- Holds a flooded thruster motor in its duct and houses the wiring.
- Datum: the motor's seating face, z away from the propeller; 0° is the cable side.
- Motor flange: 25.4 mm across, coned to 21.6 mm at the face; four M3 threads on a 12 mm square. An 11 mm ball bearing is flush with the face; only its outer ring may be touched. A 5 mm plug of leads stands 2.5 mm proud, 8.8 mm off axis at 90°.
- A 5 mm screw head on the axis must be reached from behind. Water must reach the bearing.
- Duct: pockets 4.9 mm wide at 60, 180 and 300°, floor at radius 33.6 mm; M3 × 8 screws at z −12.5, heads at radius 37.5 mm.
- Cable: 5.5 mm, leaving at 0°, z 9.5. Three joints, 2.4 × 6 mm, must stay dry at 300 m.
- Cap: 28.9 mm rim at z 16, bored 26.7 mm, with two lugs 8.6 mm wide and 1.5 mm high at 0 and 180°; central tube, 9.55 mm bore, from z 17.5.
- Thrust 39 N. 4,000 a year; one side action per mould.

One PC moulding combines cup, three arms, cable well and post. The single side action forms the well, so the arms' M3 holes are drilled and tapped in a jig. The screws engage 4.1 mm of thread.

Each arm carries 13 N. At the cup it is 4.7 mm wide and, square to its slope, 5.9 mm deep, so it sees 13 × 18.6 / 16 mm³ = 15 MPa. Fillets of 1.5 mm ease the roots.

The well is 7.8 mm wide and 15 mm deep, for resin round the joints. Below a step, a 5 mm bore adds 3 mm of resin round each lead. The step catches each joint by only 0.2 mm, so one or two can slip past it and lose that seal. So the cable's depth sets their place, not the step: all three joints are crimped 1 mm from the jacket's end, and the jacket is marked 8 mm from that end, drawn in to the mark and no further, and held there until the resin has set. The joints then reach 8 + 1 + 6 = 15 mm down, level with the step, and leave the 3 mm below it to the resin. Close-fitting lead holes in its floor hold the wet resin.

The post is hollow, with a bore of at least 6 mm, so a driver reaches the shaft's screw. Four ribs outside grip the cap's tube with 0.1 mm of interference. A 9.4 mm recess keeps the floor off the bearing's inner ring, and a 3 mm waterway feeds the bearing.

The part in build123d (millimetres):

```python
"""Motor mount. Here z = 0 is the plane of the three radial screws; the motor's seating face is at z = 12.5.
A name that ends in _AT is a station along the axis, measured from the duct's outlet face."""

import math
from functools import cache
from build123d import *

ARM_COUNT, ARM_START = 3, 60  # arms and radial screws
DRAFT, FIT_DRAFT = math.tan(math.radians(1)), math.tan(math.radians(0.6))
PLAY = 0.1  # a side, between mouldings that nest
SCREW_D = 3
SCREW_HEAD_D, SCREW_HEAD_H = 5.6, 1.65
SCREW_CLEAR_D, TAP_DRILL_D = 3.4, 2.5
SCREW_AT = 33  # plane of the three radial screws: z = 0 of this program
DUCT_LENGTH = 37.5
THROAT_R, THROAT_AT = 30.8, 23.5
BELL_MOUTH = [(THROAT_R, THROAT_AT), (31.9, 31), (34.2, 35.3), (36.7, DUCT_LENGTH)]
ARM_SEAT = 33.6  # floor of the pocket for an arm's end
MOUTH_AT, FLOOR_AT, CABLE_AT, CAP_AT = 35, 45.5, 55, 61.5
CUP_MOUTH_R, CUP_R, CUP_REAR_R, CUP_WIDEST = 14.6, 15, 14.45, 12.4
CUP_SEAT_R, CUP_CHAMBER_R, CUP_FLOOR = 13.3, 11.8, 3.5
ARM_HALF, ARM_FILLET = 2.35, 1.5
ARM_ROWS = [(12, 14.5, 4.9), (26.3, 4.5, 4.9), (27.2, 0.5, 8.3), (28, 0, 8.2), (36, 0, 2.6)]  # radius, z of the widest line, tail
ARM_TAP_DEPTH = 5.5
ARM_DRILL_DEPTH = 9.1
MOTOR_SCREW_PITCH = 12
RECESS_D, RECESS_DEPTH = 9.4, 2  # the floor round it bears on the ball bearing's outer ring
WINDOW_D = 5.3  # takes the motor's plug of resin with its leads, and so clocks the motor
WATERWAY_WIDTH, WATERWAY_R = 3, 7.8  # from the flooded chamber to the ball bearing
POST_FOOT_D, POST_D, POST_BORE, POST_GRIP = 10.4, 9.15, 6, 7  # carries the cap; a driver reaches the shaft's screw through it
POST_RIB_WIDTH, POST_PRESS = 1.2, 0.1  # the cap is pushed on over these ribs, and water passes between them
POST_RIB_SPREAD = 45  # between the ribs of each of two opposite pairs: tube and post spring oval, and grip at a low stress
SPOUT_D, SPOUT_TOP, SPOUT_BORE, SPOUT_DEPTH = 10.6, 29, 7.8, 15  # potting well for the joints and the cable's end; a mark on the jacket, 8 from its end, sets their depth
SEAL_D, SEAL_LENGTH, SEAL_WALL = 5, 3, 1.2  # the well's narrow end: resin seals the leads here, below the joints
CAP_LIP_R, CAP_LIP_LEAN, CAP_STEP = 13.35, 0.2, 1.5
CAP_TUBE_BORE = 9.55
CAP_LUG_WIDTH = 8.6
BASE_D = 25.4
BASE_FACE_D = 21.6
BASE_CONE = 2
LEAD_HOLE_R = 8.8
BREAK = 0.3  # lead-in chamfers
LEAD_D = 1.5
CORE_CIRCLE_R = 1.5
JOINT_FROM = SPOUT_TOP - SPOUT_DEPTH
SEAL_BOSS_FROM = JOINT_FROM - SEAL_LENGTH - SEAL_WALL
CORES = [Vector(CORE_CIRCLE_R, 0).rotate(Axis.Z, angle) for angle in (30, 270, 150)]  # seen down the cable's well
ARM_ANGLES = [ARM_START + 360 / ARM_COUNT * k for k in range(ARM_COUNT)]
MOTOR_SCREWS = [(x * MOTOR_SCREW_PITCH / 2, y * MOTOR_SCREW_PITCH / 2) for x, y in ((1, 1), (-1, 1), (-1, -1), (1, -1))]
BOTTOM = (Align.CENTER, Align.CENTER, Align.MIN)
TOP = (Align.CENTER, Align.CENTER, Align.MAX)


def polar(radius, angle):
    return Vector(radius, 0, 0).rotate(Axis.Z, angle)


def shifted(points, dr=0.0, dz=0.0):
    return [(r + dr, z + dz) for r, z in points]


def turned(*points):
    """A solid of revolution about Z through (radius, z) corners."""
    with BuildPart() as body:
        with BuildSketch(Plane.XZ):
            with BuildLine():
                Polyline(*points, close=True)
            make_face()
        revolve(axis=Axis.Z)
    return body.part


def bell_mouth(dr=0.0, dz=0.0):
    return Spline(*shifted(BELL_MOUTH, dr, dz), tangents=((0.05, 1), (1, 0.65)))


@cache
def mouth_room():
    """The room that the duct's bell mouth leaves for the arms, with z = 0 on the plane of the radial screws."""
    (r0, z0), *_, (r1, z1) = shifted(BELL_MOUTH, -PLAY, -SCREW_AT)
    with BuildPart() as room:
        with BuildSketch(Plane.XZ):
            with BuildLine():
                bell_mouth(-PLAY, -SCREW_AT)
                Polyline((r1, z1), (r1, 40), (0, 40), (0, z0), (r0, z0))
            make_face()
        revolve(axis=Axis.Z)
    return room.part.rotate(Axis.Z, 10)


def countersink(depth):
    """Clearance hole for an M3 countersunk screw whose head's top lies on z = 0."""
    cone_top, r = SCREW_HEAD_D / 2 + SCREW_HEAD_H - (SCREW_HEAD_D - SCREW_D) / 2, SCREW_CLEAR_D / 2
    rim = SCREW_HEAD_D / 2 + 0.15
    return turned((0, 1), (rim, 1), (rim, rim - cone_top), (r, r - cone_top), (r, -depth), (0, -depth))


def drilled(d, depth):
    """A blind hole that goes down from z = 0 and ends in a 118 degree point."""
    return turned((0, 1), (d / 2, 1), (d / 2, -depth), (0, -depth - d / 2 / math.tan(math.radians(59))))


def tapped(tap_depth, drill_depth):
    with BuildPart() as hole:
        add(drilled(TAP_DRILL_D, drill_depth))
        add(turned((0, 1), (SCREW_D / 2, 1), (SCREW_D / 2, -tap_depth), (0, -tap_depth)))
    return hole.part


def radial(angle, radius, z=0.0):
    """A frame on the circumference whose Z points outward and whose X points along the axis."""
    return Plane(origin=polar(radius, angle) + (0, 0, z), x_dir=(0, 0, 1), z_dir=polar(1, angle)).location


def arm_section(radius, z, tail):
    with BuildSketch(Plane.YZ.offset(radius)) as section:
        with BuildLine():
            CenterArc((0, z), ARM_HALF, 180, 180)
            EllipticalCenterArc((0, z), ARM_HALF, tail, start_angle=0, arc_size=180)
        make_face()
    return section.sketch


@cache
def arm():
    """A swept arm along +X. Its end has a flat for the duct's pocket."""
    with BuildPart() as beyond:
        with Locations((ARM_SEAT + 2, 0, 0)):
            Box(8, 8, 16)
        split(bisect_by=Plane(origin=(ARM_SEAT, 0, 0), z_dir=(1, 0, -DRAFT)))
        add(mouth_room(), mode=Mode.SUBTRACT)
    with BuildPart() as piece:
        loft([arm_section(*row) for row in ARM_ROWS], ruled=True)
        add(beyond.part, mode=Mode.SUBTRACT)
    return piece.part


@cache
def post():
    """The post that the cap's tube is pushed on; its ribs follow the tube's draft."""
    back, mouth = FLOOR_AT + CUP_FLOOR - SCREW_AT, CAP_AT - SCREW_AT + CAP_STEP
    end, crest = mouth + POST_GRIP, (CAP_TUBE_BORE + POST_PRESS) / 2
    with BuildPart() as rib:
        add(turned((0, back), (crest + (mouth - back) * FIT_DRAFT, back), (crest - (POST_GRIP - 1) * FIT_DRAFT, end - 1), (POST_D / 2 - BREAK, end), (0, end)), rotation=(0, 0, 180))
        Box(POST_FOOT_D, POST_RIB_WIDTH, end, align=(Align.MIN, Align.CENTER, Align.MIN), mode=Mode.INTERSECT)
    with BuildPart() as piece:
        add(turned((0, back), (POST_FOOT_D / 2, back), (POST_D / 2, end - POST_GRIP - 1), (POST_D / 2 - POST_GRIP * FIT_DRAFT, end - 0.5), (POST_D / 2 - BREAK, end), (0, end)), rotation=(0, 0, 90))
        for angle in (-POST_RIB_SPREAD / 2, POST_RIB_SPREAD / 2):
            with PolarLocations(0, 2, angle):
                add(rib.part)
    return piece.part


@cache
def waterway():
    """A hole through the mount's floor, and the groove that leads from it to the ball bearing."""
    with BuildPart() as way:
        with BuildSketch(Plane.XY.offset(FLOOR_AT - SCREW_AT)):
            SlotCenterPoint((-WATERWAY_R / 2, 0), (-WATERWAY_R, 0), WATERWAY_WIDTH)
        extrude(amount=RECESS_DEPTH)
        with Locations((-WATERWAY_R, 0, FLOOR_AT - SCREW_AT)):
            Cylinder(WATERWAY_WIDTH / 2, CUP_FLOOR, align=BOTTOM)
    return way.part


@cache
def mount_blank():
    """The motor mount as it leaves the mould."""
    mouth, floor, rear = MOUTH_AT - SCREW_AT, FLOOR_AT - SCREW_AT, CAP_AT - SCREW_AT
    back, spigot = floor + CUP_FLOOR, rear + CAP_STEP - PLAY
    post_end = rear + CAP_STEP + POST_GRIP
    with BuildPart() as mount:
        add(turned((0, mouth), (CUP_MOUTH_R, mouth), (CUP_R, CUP_WIDEST), (CUP_REAR_R, rear), (CAP_LIP_R - PLAY, rear),
                   (CAP_LIP_R - CAP_LIP_LEAN - PLAY, spigot), (0, spigot)), rotation=(0, 0, 90))
        with PolarLocations(0, ARM_COUNT, ARM_START):
            add(arm())
        roots = [e for e in mount.edges(Select.NEW) if e.geom_type == GeomType.BSPLINE and abs(math.hypot((e @ 0.5).X, (e @ 0.5).Y) - CUP_R) < 0.3]
        fillet(roots, ARM_FILLET)
        with Locations(radial(0, SPOUT_TOP, CABLE_AT - SCREW_AT)):
            Cone(SPOUT_D / 2 + (SPOUT_TOP - CUP_CHAMBER_R) * DRAFT, SPOUT_D / 2, SPOUT_TOP - CUP_CHAMBER_R, align=TOP)
        # Motor seat, with the recess that clears the ball bearing's inner ring
        add(turned((0, mouth), (CUP_SEAT_R + 0.35, mouth), (CUP_SEAT_R + 0.2, mouth + 0.4), (CUP_SEAT_R, floor - BASE_CONE), (BASE_D / 2 + PLAY, floor - BASE_CONE),
                   (BASE_FACE_D / 2 + PLAY, floor), (RECESS_D / 2, floor), (RECESS_D / 2 - 0.05, floor + RECESS_DEPTH),
                   (0, floor + RECESS_DEPTH)), mode=Mode.SUBTRACT)
        # Wiring chamber, and the post that stands in it
        add(wiring_chamber(), mode=Mode.SUBTRACT)
        add(post())
        add(turned((0, floor), (POST_BORE / 2 + (post_end - floor) * FIT_DRAFT, floor), (POST_BORE / 2, post_end), (0, post_end)), mode=Mode.SUBTRACT)
        add(waterway(), mode=Mode.SUBTRACT)
        with Locations((0, 0, rear)):  # gaps in the spigot for the cap's lugs
            with PolarLocations(CAP_LIP_R, 2):
                Box(5, CAP_LUG_WIDTH + 2 * PLAY, CAP_STEP, align=BOTTOM, mode=Mode.SUBTRACT)
        with Locations((0, LEAD_HOLE_R, back)):  # window for the leads
            Cylinder(WINDOW_D / 2, CUP_FLOOR + BASE_CONE, align=TOP, mode=Mode.SUBTRACT)
        with Locations(*[(x, y, back - PLAY) for x, y in MOTOR_SCREWS]):
            add(countersink(CUP_FLOOR + 0.5), mode=Mode.SUBTRACT)
        with Locations(radial(0, SPOUT_TOP, CABLE_AT - SCREW_AT)):
            add(spout_well(), mode=Mode.SUBTRACT)
            with Locations(*CORES):  # each lead fills its hole in the well's floor, which so holds the wet resin
                Cylinder((LEAD_D + PLAY) / 2, SPOUT_TOP - SEAL_BOSS_FROM, align=TOP, mode=Mode.SUBTRACT)
    return mount.part


@cache
def wiring_chamber():
    """The room round the post, less the boss that holds the narrow end of the cable's well."""
    back, mouth, half = FLOOR_AT + CUP_FLOOR - SCREW_AT, CAP_AT + CAP_STEP - SCREW_AT, SEAL_D / 2 + SEAL_WALL
    with BuildPart() as chamber:
        add(turned((0, back), (CUP_CHAMBER_R, back), (CUP_CHAMBER_R + 0.2, mouth), (0, mouth)), rotation=(0, 0, 180))
        with BuildSketch(Plane.XY.offset(back)), Locations((SEAL_BOSS_FROM, 0)):
            Rectangle(CUP_R - SEAL_BOSS_FROM, 2 * half, align=(Align.MIN, Align.CENTER))
        extrude(amount=CABLE_AT - SCREW_AT + half - back, taper=1, mode=Mode.SUBTRACT)
    return chamber.part


def spout_well():
    step, floor = -SPOUT_DEPTH, -SPOUT_DEPTH - SEAL_LENGTH
    return turned((0, 0), (SPOUT_BORE / 2, 0), (SPOUT_BORE / 2 + step * DRAFT, step), (SEAL_D / 2, step), (SEAL_D / 2 - SEAL_LENGTH * DRAFT, floor), (0, floor))


@cache
def make_motor_mount():
    with BuildPart() as mount:
        add(mount_blank())
        with Locations(*[radial(angle, ARM_SEAT) for angle in ARM_ANGLES]):
            add(tapped(ARM_TAP_DEPTH, ARM_DRILL_DEPTH), mode=Mode.SUBTRACT)
    return mount.part


result = make_motor_mount()
```
